This part carries a food bin 150 inward (−x) over a pot and back. Datum: bin centre at home on the slide plate's top, x outward, mm.

- Bin foot: x −47 to 39.5, 69.2 wide, underside z 4, lifted out by hand. Its 0.8 shutter, with hems up to z 9 and a catch 50 wide that hangs to z 0.6 at its rear, slides out toward +x by 70.5. The throat, 68 × 56 at x −7, stays open below. Above its foot the bin flares to 98 × 86 about the datum at z 28, and its rim is at z 39.
- Rail carriage: steel body 30 × 20 about (66, −48), top at z 10, four M3 holes 16 × 15.
- Pinion: module 1, 17 teeth, fixed axis at (−50, 54.5), z 2.5 to 8.5.
- Magnet 5 × 3 at (93, 39), underside z 0.7, for the limit switches.
- Room: a drip mat stands 2 high inward of x −41, and ends at y 34 where the magnet passes; seals stand at x 99.9 and y −67.9; a post 8 across stands at (56, 54); a ceiling at z 40.

Load 0.4 kg; the pinion pushes up to 45 N at the stops. Steam, about 50 °C, washed in place. 2,000 a year.

The pinion pushes 94 from the rail, and its 20° teeth also press the rack away with 45 × tan 20° = 16.4 N. When the part jams as it leaves home, that force acts 116 from the carriage's middle and adds to the twist: 45 × 0.094 + 16.4 × 0.116 = 6.1 N m. That sets its form. Acetal runs dry against a metal pinion and stands steam, and moulding gives nest, rack and seat in one piece.

The four screws alone could slip under that twist. Two cheeks, 2.5 thick, therefore grip the carriage's steel body with 0.08 interference, with a lead-in.

The nest hangs beside the carriage, so ribs 2 thick and 16.5 high lead its load there: a zigzag between two cross ribs behind the nest, and a spine along it. Each cell has a drain. The web is 2.5 thick.

The shutter lies on two ledges at z 4 and leaves between the nest's side walls. A bar above it pushes the bin. The nest's underside stays at z 3, 1 above the mat; the magnet's boss hangs lower and passes 1 beside it. Fifty rack teeth cover the stroke, and the magnet's pocket opens downward, so the plate keeps the magnet in.

CAD program (FreeCAD, mm):

```python
"""Carrier."""

import math
import FreeCAD as App
import Part
from FreeCAD import Vector

DRAFT = math.tan(math.radians(1))
SHUT_OFF = math.tan(math.radians(3.5))  # lean of the edges along which cavity and core shut on each other
COVE, RIB_COVE = 1, 0.5  # radii of moulded inside corners between walls, and at the roots of ribs
GRIP = 0.1  # interference of a magnet in its moulded pocket
BIN_X = 170
THROAT_W = 56
FLANGE_Z = 6.1
FLANGE_NOSE = -47
NOSE_LUG = 16
SHUTTER_Z = 4
SHUTTER_T = 0.8
SHUTTER_FRONT = -44
SHUTTER_REAR = 39.5
SHUTTER_TOP = SHUTTER_Z + SHUTTER_T
NEST_SIDE, NEST_PLAY, NEST_WALL, NEST_Z, NEST_TAIL, NEST_LEAN = 7, 0.3, 2.4, 3, 70, 0.12
WEB_RIB, WEB_RIB_TOP, WEB_RIB_LEAN, WEB_MARGIN = 2, 29, 0.2, 2.5  # the margin runs from a rib's middle to the web's edge
TRUSS_X, TRUSS_BEHIND, TRUSS_BAYS, TRUSS_BEND, TRUSS_R, TRUSS_DRAIN, TRUSS_SCREW_ROOM = 51, 14, 3, 2.5, 0.75, 4, 14
TRUSS_SET_IN = 4  # how far the rear cross rib steps inward at its free end
RACK_END = 269.5
MODULE = 1
BACKLASH = 0.15
GUIDE_OFF, FRONT_RACK_OFF = 20, 18  # from the edge of a bin's throat
GUIDE_END = 256
BLOCK, BLOCK_Z, BLOCK_HOLES = (40, 20, 8), 2, (16, 15)  # the rail's long carriage
BLOCK_BODY = 30  # the carriage's steel body, between its end caps
CHEEK_T, CHEEK_H, CHEEK_LEAD, CHEEK_GRIP = 2.5, 2.5, 0.5, 0.08  # the cheeks, their lead-in, and their interference on that body
BLOCK_X = GUIDE_END - BLOCK[0] / 2
WEB_Z = BLOCK_Z + BLOCK[2]
WEB_TOP = 12.5
MAGNET_X, MAGNET_OFF, MAGNET_Z, MAGNET_D, MAGNET_H = 263, 11, 0.7, 5, 3


def centroid(*points):
    return tuple(sum(values) / len(points) for values in zip(*points))


def slab(points, z0, z1):
    """A straight block over a polygon."""
    corner_points = [Vector(x, y, z0) for x, y in points]
    return Part.Face(Part.makePolygon(corner_points + corner_points[:1])).extrude(Vector(0, 0, z1 - z0))


def rounded(points, r, low, high):
    """A block over a convex polygon with corners of radius r, whose outline grows by a given amount at each height: low and high are (z, growth)."""
    middle = centroid(*points)
    points = sorted(points, key=lambda p: math.atan2(p[1] - middle[1], p[0] - middle[0]))
    headings = [math.atan2(q[1] - p[1], q[0] - p[0]) for p, q in zip(points, points[1:] + points[:1])]
    turns = [(headings[k] - headings[k - 1]) % (2 * math.pi) for k in range(len(points))]
    centres = []
    for k, (x, y) in enumerate(points):
        inward, reach = headings[k - 1] + turns[k] / 2 + math.pi / 2, r / math.cos(turns[k] / 2)
        centres.append((x + reach * math.cos(inward), y + reach * math.sin(inward)))

    def on_side(centre, heading, level):
        z, growth = level
        return Vector(centre[0] + (r + growth) * math.sin(heading), centre[1] - (r + growth) * math.cos(heading), z)

    faces = []  # side and corner by turns, all the way round
    for k, centre in enumerate(centres):
        heading = headings[k - 1]
        a, b = on_side(centres[k - 1], heading, low), on_side(centre, heading, low)
        c, d = on_side(centre, heading, high), on_side(centres[k - 1], heading, high)
        faces.append(Part.Face(Part.makePolygon([a, b, c, d, a])))
        faces.append(Part.makeLine(b, c).revolve(Vector(centre[0], centre[1], 0), Vector(0, 0, 1), math.degrees(turns[k])))
    rims = [[e for f in faces for e in f.Edges if all(abs(v.Z - z) < 1e-6 for v in e.Vertexes)] for z in (low[0], high[0])]
    faces += [Part.Face(Part.Wire(rim)) for rim in rims]
    return Part.makeSolid(Part.makeShell(faces))


def taper(*levels, y=0):
    """A block whose sides lean each in its own way: levels are (z, x of one side, x of the other, length along y)."""
    blocks = []
    for (z0, a0, b0, l0), (z1, a1, b1, l1) in zip(levels, levels[1:]):
        wedge = Part.makeWedge(a0, z0, -l0 / 2, -l1 / 2, a1, b0, z1, l0 / 2, l1 / 2, b1)
        wedge.rotate(Vector(0, 0, 0), Vector(1, 0, 0), 90)
        wedge.translate(Vector(0, y, 0))
        blocks.append(wedge)
    block = blocks[0]
    for other in blocks[1:]:
        block = block.fuse(other).removeSplitter()
    return block


def tub(w, d, *levels, at=(0, 0)):
    """A block whose outline is set in by a given amount at each height: levels are (z, inset)."""
    return taper(*[(z, at[0] - w / 2 + inset, at[0] + w / 2 - inset, d - 2 * inset) for z, inset in levels], y=at[1])


def edges_at(part, *points):
    """The edge nearest to each point."""
    return [min(part.Edges, key=lambda edge: edge.distToShape(Part.Vertex(*p))[0]) for p in points]


def cove(corner, way, r, x0, x1):
    """Rounds the root (y, z) of a drafted wall that runs along x; way holds the signs of y and z toward which the corner is open."""
    (y, z), (across, up) = corner, way
    strip = Part.makeBox(x1 - x0, 1.9 * r, r, Vector(x0, y - across * r / 20 - 0.95 * r, z + up * r / 2 - r / 2))
    centre = Vector(x0, y + across * r * (1 - 3 * DRAFT), z + up * r * (1 - DRAFT))
    return strip.cut(Part.makeCylinder(r, x1 - x0, centre, Vector(1, 0, 0)))


def boss(at, root, tip, d):
    """A drafted round boss, d across at the tip, that hangs from height root to height tip."""
    h = root - tip
    return Part.makeCone(d / 2, d / 2 + h * DRAFT, h, Vector(at[0], at[1], tip))


def bore(at, z0, z1, d):
    return Part.makeCylinder(d / 2, z1 - z0, Vector(at[0], at[1], z0))


def pin_hole(at, mouth, bottom, d):
    """A hole that a core pin forms from below, d across at the mouth, with 0.6 degrees of draft."""
    h = bottom - mouth
    return Part.makeCone(d / 2, d / 2 - 0.6 * h * DRAFT, h, Vector(at[0], at[1], mouth))


def corners(size, about=(0, 0)):
    return [(about[0] + sx * size[0] / 2, about[1] + sy * size[1] / 2) for sx in (-1, 1) for sy in (-1, 1)]


NEST_FRONT, NEST_REAR = FLANGE_NOSE - NEST_PLAY, SHUTTER_REAR + NEST_PLAY


def pocket(w):
    """The room for a bin's foot, with a lead-in; the bin's nose lies on two ledges in its front corners. Its back leans, where the shutter leaves."""
    side, levels = w / 2 + NEST_SIDE, ((SHUTTER_Z, 0), (WEB_TOP - 1, 0.1), (WEB_TOP, 1))
    room = taper(*[(z, NEST_FRONT - out, NEST_REAR + max(out, (z - SHUTTER_Z) * SHUT_OFF), 2 * (side + out)) for z, out in levels])
    room = room.makeFillet(COVE, [e for e in room.Edges if abs(e.CenterOfMass.z - SHUTTER_Z) < 1e-4 and e.BoundBox.YLength < 0.01])
    for s in (-1, 1):
        middle = s * (NOSE_LUG / 2 + 1 + w / 2)
        room = room.cut(Part.makeBox(6, w, 3, Vector(SHUTTER_FRONT - NEST_PLAY - 6, middle - w / 2, FLANGE_Z - 3)))
    return room


def nest(w):
    """The frame that a bin drops into, still without its pocket: the shutter lies on two ledges, and leaves between the walls at the back."""
    front, width = NEST_FRONT - NEST_WALL, w + 2 * NEST_SIDE
    outline = corners((NEST_TAIL - front, width + 2 * NEST_WALL), ((NEST_TAIL + front) / 2, 0))
    frame = rounded(outline, 2, (NEST_Z, -NEST_LEAN), (WEB_TOP, 0))
    frame = frame.cut(tub(NEST_TAIL, width, (NEST_Z, 0), (WEB_Z, 0.1), at=(NEST_REAR - 0.1 + NEST_TAIL / 2, 0)))
    frame = frame.makeFillet(RIB_COVE, edges_at(frame, *[((NEST_REAR + NEST_TAIL) / 2, s * width / 2, WEB_Z) for s in (-1, 1)]))
    frame = frame.cut(Part.makeBox(2 * NEST_TAIL, w + 2, SHUTTER_Z, Vector(-NEST_TAIL, -w / 2 - 1, 0)))
    frame = frame.fuse(tub(NEST_WALL, w + 2, (SHUTTER_TOP + 0.5, 0.1), (WEB_Z, 0), at=(NEST_REAR - 0.1 + NEST_WALL / 2, 0)))  # pushes the bin
    frame = frame.removeSplitter()
    return frame.makeFillet(COVE, edges_at(frame, (NEST_REAR + NEST_WALL, 0, WEB_Z)))


def web_rib(a, b):
    """A drafted rib from point a to point b."""
    rib = tub(math.dist(a, b), WEB_RIB, (WEB_TOP, 0), (WEB_RIB_TOP, WEB_RIB_LEAN))
    rib.rotate(Vector(0, 0, 0), Vector(0, 0, 1), math.degrees(math.atan2(b[1] - a[1], b[0] - a[0])))
    rib.translate(Vector(*centroid(a, b), 0))
    return rib


def ribbed_field(points, way):
    """The block that ribs from point to point enclose: with the ribs (way 1), or the room between them (way -1)."""
    corner = TRUSS_BEND if way > 0 else TRUSS_R + WEB_RIB / 2
    field = rounded(points, corner, (WEB_TOP, way * WEB_RIB / 2), (WEB_RIB_TOP, way * (WEB_RIB / 2 - WEB_RIB_LEAN)))
    if way < 0:
        field = field.makeFillet(RIB_COVE, [e for e in field.Edges if all(abs(v.Z - WEB_TOP) < 1e-4 for v in e.Vertexes)])
    return field


def truss(frame, back, free, guide):
    """Adds two cross ribs with a zigzag between them, from the nest's free side to the carriage, against bending and twist. Each cell drains."""
    span = guide - math.copysign(TRUSS_SCREW_ROOM, guide) - free
    knots = [(back - TRUSS_SET_IN, free), *[((TRUSS_X, back)[k % 2], free + span * k / TRUSS_BAYS) for k in range(TRUSS_BAYS + 1)]]
    outline = [knots[2], *knots[:2], (TRUSS_X, guide), (back, guide)]
    frame = frame.fuse(rounded(outline, 0, (WEB_Z, WEB_MARGIN), (WEB_TOP, WEB_MARGIN))).removeSplitter()
    frame = frame.fuse(ribbed_field(outline, 1))
    for points in [*zip(knots, knots[1:], knots[2:]), ((TRUSS_X, guide), *knots[-2:], (back, guide))]:
        frame = frame.cut(ribbed_field(points, -1))
        frame = frame.cut(pin_hole(centroid(*points[:3]), NEST_Z, WEB_TOP, TRUSS_DRAIN))
    return frame.removeSplitter()


def magnet_boss(frame, at, low=MAGNET_Z):
    """The pocket opens toward the slide plate, so the magnet cannot leave it."""
    frame = frame.fuse(boss(at, WEB_Z, low, MAGNET_D + 3))
    frame = frame.cut(bore(at, low, low + MAGNET_H, MAGNET_D - GRIP))
    return frame.cut(pin_hole(at, low + MAGNET_H, WEB_Z, MAGNET_D - 1))


RACK_PITCH, RACK_TEETH, RACK_ROOT, RACK_BACK = math.pi * MODULE, 50, 1.25 * MODULE, 2.25
RACK_LAST = RACK_END - 1.3


def cheeks():
    """Two cheeks under a carrier's web, which grip the sides of a size 9 carriage."""
    low = WEB_Z - CHEEK_H
    seat = tub(BLOCK_BODY, BLOCK[1] + 2 * CHEEK_T, (low, CHEEK_H * DRAFT), (WEB_Z, 0))
    return seat.cut(tub(BLOCK[0], BLOCK[1] - CHEEK_GRIP, (low, -CHEEK_LEAD), (low + CHEEK_LEAD, 0), (WEB_Z, 0)))


# distance of the bin from the middle, width of its throat, and y of the guide rail and of the rack's pitch line
home, w, guide, rack = BIN_X, THROAT_W, -THROAT_W / 2 - GUIDE_OFF, THROAT_W / 2 + FRONT_RACK_OFF
side, root, flank = w / 2 + NEST_SIDE, rack - RACK_ROOT, math.tan(math.radians(20))
tail, nose, block = RACK_END - home, RACK_LAST - (RACK_TEETH - 0.6) * RACK_PITCH - home, BLOCK_X - home
half, far = (RACK_PITCH / 2 - BACKLASH) / 2, min(-side, guide - BLOCK[1] / 2 - CHEEK_T)
spine, free = (NEST_FRONT + WEB_MARGIN, guide), root - WEB_MARGIN

frame = nest(w)
web = [(nose, root), (nose, side + 1), (NEST_TAIL - 2, side + 1), (NEST_TAIL - 2, 0), (tail, side - 2), (tail, root)]
frame = frame.fuse(slab(web, WEB_Z, WEB_TOP))
# a wing over the carriage, where it runs opposite the rack
under_spine = [(NEST_FRONT, -side - 1), (NEST_FRONT, guide - WEB_MARGIN), (block - BLOCK[0], guide - WEB_MARGIN)]
wing = [*under_spine, (block - BLOCK[0] / 2, far), (block + BLOCK[0] / 2, far), (block + BLOCK[0] / 2, -side - 1)]
frame = frame.fuse(slab(wing, WEB_Z, WEB_TOP)).removeSplitter()
frame = truss(frame, block + TRUSS_BEHIND, free, guide)
frame = frame.fuse(web_rib(spine, (block, guide)))  # runs from the carriage along the nest, and holds its front up
frame = frame.fuse(tub(tail - nose, RACK_BACK, (NEST_Z, 0.13), (WEB_Z, 0), at=((tail + nose) / 2, root - RACK_BACK / 2)))
frame = frame.removeSplitter()
frame = frame.makeFillet(COVE, edges_at(frame, (TRUSS_X - WEB_RIB / 2, 0, WEB_TOP), (*spine, WEB_TOP), *[(0, guide + s * WEB_RIB / 2, WEB_TOP) for s in (-1, 1)]))
frame = frame.fuse(cove((root - RACK_BACK, WEB_Z), (-1, -1), RIB_COVE, nose + COVE, tail - COVE))  # at the root of the rack's back
wall = side + NEST_WALL - NEST_LEAN * (WEB_TOP - WEB_Z) / (WEB_TOP - NEST_Z)
for s in (1, -1):
    frame = frame.fuse(cove((s * wall, WEB_Z), (s, -1), RIB_COVE, NEST_FRONT, NEST_TAIL - NEST_WALL))
# the rack pushes far off the carriage, and must not turn the carrier on it
frame = frame.fuse(cheeks().translated(Vector(block, guide, 0)))
tooth = slab([(s * (half - y * flank), y) for s, y in ((-1, -1.5 * MODULE), (1, -1.5 * MODULE), (1, MODULE), (-1, MODULE))], NEST_Z, WEB_Z)
frame = frame.multiFuse([tooth.translated(Vector(RACK_LAST - k * RACK_PITCH - home, rack, 0)) for k in range(RACK_TEETH)])
frame = frame.removeSplitter()
frame = frame.cut(pocket(w))
for at in corners(BLOCK_HOLES, (block, guide)):
    frame = frame.cut(bore(at, WEB_Z, WEB_TOP, 3.3))
frame = magnet_boss(frame, (MAGNET_X - home, w / 2 + MAGNET_OFF))

result = frame.removeSplitter()
Part.show(result)
```
